We need an air scoop for the top of a drone's fuselage. It feeds a motor controller that sheds about 15 W in cruise at 20 m/s.

It sits on a removable hatch, over a round port of 20 mm on the centreline. Measure from the port's centre. The skin there falls about 1 mm in 13 toward the tail, and about 1 mm at 18 mm to either side. Below the port a duct takes over and also drains any rain, so water may enter. No other part stands within 70 mm.

Air loads are below 1 N, but people will grab the scoop when they lift the hatch. It lives outdoors between -20 and 45 °C. Make 120 a year, and keep the drag low.

Air need is small. At 20 m/s the 20 mm port could pass 6 litres a second; even half of that carries off 15 W with a rise of about 4 °C. So the mouth only has to be larger than the port's 314 mm². Mine has about 420 mm².

The mouth stands 20 mm ahead of the port's centre. The hood is 47 mm long, about 36 mm wide at the skin and 17 mm high at the mouth. Behind the port it narrows and drops to about 10 mm, which closes the rear and turns the air down. Sloping sides and 4 mm upper corners ease the flow round it.

A wall of 1.6 mm stands up to a hand. The underside is cut to the skin's double curve with a 0.15 mm glue gap, so it bonds along its sides and rear.

PA12 powder printing suits a hollow, tapering shape in this number. It is painted against the weather.

CAD program (build123d, mm):

```python
"""Dorsal inlet, drawn in the fuselage's frame: the nose points to -y, z is up, and the port's centre lies at (0, 144, 97.8)."""

import functools
import math
from build123d import *

BOND = 0.15  # glue line
DRAFT = 3
BODY_ROWS = [  # y, half width, depth, height, fullness
    (-465, 9, 9, 9, 2), (-445, 38, 29, 35, 2.2), (-420, 56, 39, 54, 2.3), (-375, 75, 50, 77, 2.3), (-305, 91, 60, 97, 2.3),
    (-210, 99, 69, 109, 2.3), (-100, 100, 78, 111, 2.3), (0, 98, 85, 107, 2.3), (180, 88, 93, 95, 2.3), (300, 74, 84, 83, 2.3),
    (450, 53, 67, 67, 2.2), (560, 40, 48, 53, 2.1), (650, 32, 36, 42, 2.1), (740, 27, 28, 32, 2), (824, 23, 23, 23, 2), (840, 23, 23, 23, 2)]
NOSE, STERN = BODY_ROWS[0][0], BODY_ROWS[-1][0]
INLET_Y = 124
INLET_ROWS = [(0, 18, 13, 17), (16, 18, 13, 18), (32, 17, 12, 17), (42, 14, 9, 13), (47, 10, 6, 6)]  # y, half width below and above, height


def curve(points):
    return Edge.make_spline(points, parameters=list(range(len(points))))


def between(rows, at):
    """The row at a station, on curves that pass through the given rows and never overshoot them."""
    rates = [[(v - u) / (b[0] - a[0]) for u, v in zip(a, b)] for a, b in zip(rows, rows[1:])]
    slopes = [rates[0], *([2 * p * q / (p + q) if p * q > 0 else 0 for p, q in zip(a, b)] for a, b in zip(rates, rates[1:])), rates[-1]]
    k = min(max(sum(row[0] <= at for row in rows) - 1, 0), len(rows) - 2)
    h = rows[k + 1][0] - rows[k][0]
    t = (at - rows[k][0]) / h
    return [(1 + 2 * t) * (1 - t) ** 2 * a + t * (1 - t) ** 2 * h * p + t * t * (3 - 2 * t) * b + t * t * (t - 1) * h * q
            for a, b, p, q in zip(rows[k], rows[k + 1], slopes[k], slopes[k + 1])]


@functools.cache
def body_row(y):
    _, *squares, fullness = between([(r[0], r[1] ** 2, r[2] ** 2, r[3] ** 2, r[4]) for r in BODY_ROWS], y)
    return *(math.sqrt(max(v, 1)) for v in squares), fullness


def body_point(y, turn, side):
    """A point of the fuselage's skin, turn radians round from the left seam, above (1) or below (-1) it."""
    half, depth, height, n = body_row(y)
    high = height if side > 0 else depth
    across, up = math.cos(turn), abs(math.sin(turn))
    reach = (abs(across) ** n + up ** n) ** (-1 / n)
    return Vector((half - math.tan(math.radians(DRAFT)) * high * up * reach) * across * reach, y, side * high * up * reach)


def body_normal(y, turn, side):
    across = body_point(y, min(turn + 0.001, math.pi), side) - body_point(y, max(turn - 0.001, 0), side)
    return (body_point(y + 0.2, turn, side) - body_point(y - 0.2, turn, side)).cross(across).normalized() * side


def body_inside(y, turn, side, inset):
    """The point inset from the skin, in the same station."""
    normal = body_normal(y, turn, side)
    point = body_point(y, turn, side) - Vector(normal.X, 0, normal.Z) * (inset / (1 - normal.Y ** 2))
    return Vector(point.X, y, point.Z if 0 < turn < math.pi else 0)


def body_arc(y, side, inset=0.0):
    return [body_inside(y, math.pi * k / 16, side, inset) for k in range(17)]


def body_stations(start=NOSE, end=STERN):
    """Stations that crowd toward nose and stern, where the skin turns fastest."""
    middle, reach = (NOSE + STERN) / 2 + 4, (STERN - NOSE) / 2 + 6
    first, last = (math.asin((y - middle) / reach) for y in (start, end))
    count = max(round((last - first) / 0.045), 6)
    return [middle + reach * math.sin(first + (last - first) * k / count) for k in range(count + 1)]


@functools.cache
def body_half(side, inset=0.0, start=NOSE, end=STERN):
    arcs = [body_arc(y, side, inset) for y in body_stations(start, end)]
    return Solid.make_loft([Wire([curve(arc), Edge.make_line(arc[-1], arc[0])]) for arc in arcs])


top = body_row(INLET_Y)[2]

def scoop(inset, rows):
    wires = []
    for y, low, high, height in rows:
        outline = Wire.make_polygon([(x, INLET_Y + y, top + z) for x, z in ((inset - low - 2, -8), (low + 2 - inset, -8), (high - inset, height - inset), (inset - high, height - inset))])
        wires.append(outline.fillet_2d(4 - inset, outline.vertices().sort_by(Axis.Z)[2:]))
    return Solid.make_loft(wires)

with BuildPart() as inlet:
    add(scoop(0, INLET_ROWS))
    add(scoop(1.6, [(-1, *INLET_ROWS[0][1:]), *INLET_ROWS[1:-2], (INLET_ROWS[-2][0] - 1, *INLET_ROWS[-2][1:])]), mode=Mode.SUBTRACT)
    add(body_half(1, -BOND, INLET_Y - 20, INLET_Y + 70), mode=Mode.SUBTRACT)

result = inlet.part
```
